The operator's lever of a 10 kV load-break switch does not turn the rotor. It only carries one end of a strong spring over dead centre, and the spring then throws the rotor.

Angles are anticlockwise from the right, seen from the front, with the switch on; depths are from the front panel.

- The lever turns as one with a steel hub, 60 in diameter, and swings 124° anticlockwise to off.
- A 20 mm pin at radius 300, 19°, is both grip and spring hook. The spring pulls it at depth 112, with about 1620 N toward the axis at dead centre. The hand adds up to 250 N.
- The rotor's disc begins at depth 66; stay 2 clear of it.
- Rubber stops, 50 in diameter and reaching from the panel to depth 80, stand at radius 254, 8.8° for on, and at radius 98.5, 207° for off.
- In the off position only, a 25 mm wide interlock bar must enter from -45°, to radius 55.5.

Indoors, 80 a year.

The hard load here is the spring's offset, not the hand. The spring pulls 54 mm in front of the plate's middle, so at dead centre it bends the arm out of its plane with 1620 x 54 = 87 Nm. A 40 x 12 mm arm sees about 91 MPa from that and 3 MPa from the direct pull. An 8 mm plate would see about 200 MPa, too near the 235 MPa yield of S235.

The lever is therefore one flat profile, laser-cut from 12 mm S235 and powder-coated with its hub and pin. Round the 60 mm bore is a disc of 70 mm radius. It blocks the interlock bar everywhere except at one notch, 15 mm deep and 29 mm wide. The notch is cut at -169°, so that it faces the bar at -45° once the lever has swung 124°.

In the on position the arm's edge lies on the outer stop. A short ear, 30 mm wide at 59°, meets the inner stop at off. Both contacts are on the plate's edge, so the lever needs no added stop pieces.

The part in build123d (millimetres):

```python
"""Switch lever."""

from math import atan2, cos, degrees, radians, sin
from build123d import *

DISC_R = 70
LEVER_W = 30
NOTCH = 15
HAND_L = 300
HAND_W = 40
HAND_T = 12
HUB_D = 60
BUFFER_D = 50
EAR_L = 90
SWITCH_BUFFER_ANGLE = 207
BUFFER_OFFSET = (BUFFER_D + LEVER_W) / 2
EAR_ANGLE = degrees(atan2(BUFFER_OFFSET, EAR_L))
LEVER_ANGLES = [19, -90]
LEVER_STROKES = [124, -90]
SLIDER_W = 25
SWITCH_PIN = 20
PLANES = {"X": (Plane.YZ, 1), "Y": (Plane.XZ, -1), "Z": (Plane.XY, 1)}  # a sketch's axes: y z, x z, x y
CUT = Mode.SUBTRACT
FAR = 8000
ORIGIN = [(0, 0)]


def polar(r, angle, about=(0, 0)):
    return about[0] + r * cos(radians(angle)), about[1] + r * sin(radians(angle))


def circles(d, at=ORIGIN):
    with BuildSketch() as s:
        with Locations(*at):
            Circle(d / 2)
    return s.sketch


def slots(length, w, at=ORIGIN, angle=0):
    with BuildSketch() as s:
        with Locations(*at):
            SlotCenterToCenter(length, w, rotation=angle)
    return s.sketch


def prism(axis, sketch, start, end, mode=Mode.ADD):
    """Extrudes a sketch along an axis of the part that is being built."""
    plane, sign = PLANES[axis]
    extrude(plane.offset(sign * start) * sketch, amount=end - start, dir=plane.z_dir * sign, mode=mode)


def holes(axis, d, at=ORIGIN, start=-FAR, end=FAR):
    if at:
        prism(axis, circles(d, at), start, end, CUT)


def length_of(axis, section, start, end, *drilled):
    """A length of one section, or a flat blank; drilled: the arguments of holes() for each pattern."""
    with BuildPart() as p:
        prism(axis, section, start, end)
        for pattern in drilled:
            holes(*pattern)
    return p.part


def lever(notch, arms, bore, t, *drilled, notch_play=2):
    """A disc with arms and ears, each a length, an angle and a width; the interlock bar enters the notch."""
    with BuildSketch() as s:
        Circle(DISC_R)
        for length, angle, w in arms:
            add(slots(length, w, [polar(length / 2, angle)], angle))
        with Locations(polar(DISC_R, notch)):
            Rectangle(2 * NOTCH, SLIDER_W + notch_play, rotation=notch, mode=CUT)
        add(bore, mode=CUT)
    return length_of("Y", s.sketch, -t, 0, *drilled)


def make_switch_lever(*more):
    """Turns freely round the rotor's bearing, and only carries the spring's outer end over centre; its ears are given as they stand when it is off.
    Drawn with the switch on, about the rotor's axis; y = 0 is the lever's rear face, at depth 52 from the front panel, and -y points to the operator."""
    ears = [(length, angle - LEVER_STROKES[0], LEVER_W) for length, angle in ((EAR_L, SWITCH_BUFFER_ANGLE - EAR_ANGLE), *more)]
    pin = "Y", SWITCH_PIN + 0.2, [polar(HAND_L, LEVER_ANGLES[0])]
    return lever(-45 - LEVER_STROKES[0], [(HAND_L, LEVER_ANGLES[0], HAND_W), *ears], circles(HUB_D), HAND_T, pin, notch_play=4)


result = make_switch_lever()
```
